The drone's battery is strapped to a plate that slides into the tray from the tail. Design that plate. Origin: middle of the tray, y toward the nose.

Grooves in two rails guide it. They are 2.4 mm high, their inner faces stand at x ±46.4 and their floors at x ±48.9; they open at y −75 and close at y 66. When the plate is home, M3 screw tips reach in to x ±46.4 at y 0, and Ø2.5 spring balls stand 0.8 mm out of the groove floors at y 59.

The battery measures up to 190 × 75 mm and is held by two 20 mm straps, with 2.8 mm free under the plate. Battery and strapped-on load come to 5 kg, and a landing triples that. The user pulls the plate out by hand. One per aircraft, 500 a year.

The grooves settle the width: 97.4 mm leaves 0.2 mm a side. I rout the plate from 2 mm phenolic laminate, which slides with 0.4 mm of play in height and insulates the battery.

It is 160 mm long. When home it stands 19 mm out of the rails at the tail, which gives the fingers a hold; two 25 × 7 mm slots lie there. The front corners are cut back 1 mm to find the grooves. Notches 3.4 mm wide take the lock screws' tips, and shallow round seats let the balls click in at the stop.

Strap slots 22 mm long leave 82 mm between them for the battery. Four windows save mass. Beside them 79 mm of width remains. With 147 N spread over the battery's 75 mm and a span of 92.8 mm, the moment there is 1,920 N mm; over 79 × 2² / 6 = 53 mm³ that makes 36 MPa.

CAD program (FreeCAD, mm):

```python
"""Battery plate."""

import FreeCAD as App
import Part
from FreeCAD import Vector

PLATE_T = 2
TRAY = (109, 150)
RAIL_W = 8
GROOVE_DEEP = 2.5
RAIL_X = TRAY[0] / 2 - 0.1 - RAIL_W
SLED, SLED_Y, SLED_LEAD = (2 * (RAIL_X + GROOVE_DEEP - 0.2), 160), -14, (1, 2.5)
STOP_Y = SLED_Y + SLED[1] / 2
LOCK_NOTCH = 3.4
DETENT_Y = 59
DETENT_BALL = 2.5
DETENT_SEAT = 0.4


def rounded_window(length, width, radius):
    box = Part.makeBox(length, width, PLATE_T, Vector(-length / 2, -width / 2, 0))
    corners = [e for e in box.Edges if abs(e.CenterOfMass.z - PLATE_T / 2) < 1e-4]
    return box.makeFillet(radius, corners)


def slot(length, width):
    x, r = (length - width) / 2, width / 2
    outline = Part.Wire([
        Part.LineSegment(Vector(-x, -r, 0), Vector(x, -r, 0)).toShape(),
        Part.Arc(Vector(x, -r, 0), Vector(x + r, 0, 0), Vector(x, r, 0)).toShape(),
        Part.LineSegment(Vector(x, r, 0), Vector(-x, r, 0)).toShape(),
        Part.Arc(Vector(-x, r, 0), Vector(-x - r, 0, 0), Vector(-x, -r, 0)).toShape(),
    ])
    return Part.Face(outline).extrude(Vector(0, 0, PLATE_T))


def make_battery_plate():
    side = [(SLED[0] / 2, STOP_Y - SLED[1]), (SLED[0] / 2, STOP_Y - SLED_LEAD[1]), (SLED[0] / 2 - SLED_LEAD[0], STOP_Y)]
    points = [Vector(x, y, 0) for x, y in side + [(-x, y) for x, y in reversed(side)]]
    plate = Part.Face(Part.makePolygon(points + points[:1])).extrude(Vector(0, 0, PLATE_T))
    corners = [
        e for e in plate.Edges
        if abs(e.CenterOfMass.y - (STOP_Y - SLED[1])) < 1e-4 and abs(e.CenterOfMass.z - PLATE_T / 2) < 1e-4
    ]
    plate = plate.makeFillet(12, corners)

    cuts = []
    window = rounded_window(22, 37, 8)
    strap_slot = slot(22, 3).rotated(Vector(0, 0, 0), Vector(0, 0, 1), 90)
    for i in (-1, 1):
        for j in (-1, 1):
            cuts.append(window.translated(Vector(i * 43 / 2, -4.5 + j * 58 / 2, 0)))
            # for the battery straps
            cuts.append(strap_slot.translated(Vector(i * 85 / 2, -4.5 + j * 70 / 2, 0)))
    for x in (18, -18):
        cuts.append(slot(25, 7).translated(Vector(x, -81, 0)))
    for x in (SLED[0] / 2, -SLED[0] / 2):  # the lock screws' tips stand in these notches
        cuts.append(slot(8.5, LOCK_NOTCH).translated(Vector(x, 0, 0)))
    seat = DETENT_BALL / 2 + 0.15
    # the balls click in at the stop
    detent = Part.makeCylinder(seat, PLATE_T, Vector(SLED[0] / 2 - DETENT_SEAT + seat, DETENT_Y, 0))
    cuts += [detent, detent.mirror(Vector(0, 0, 0), Vector(1, 0, 0))]
    return plate.cut(cuts)


result = make_battery_plate()
Part.show(result)
```
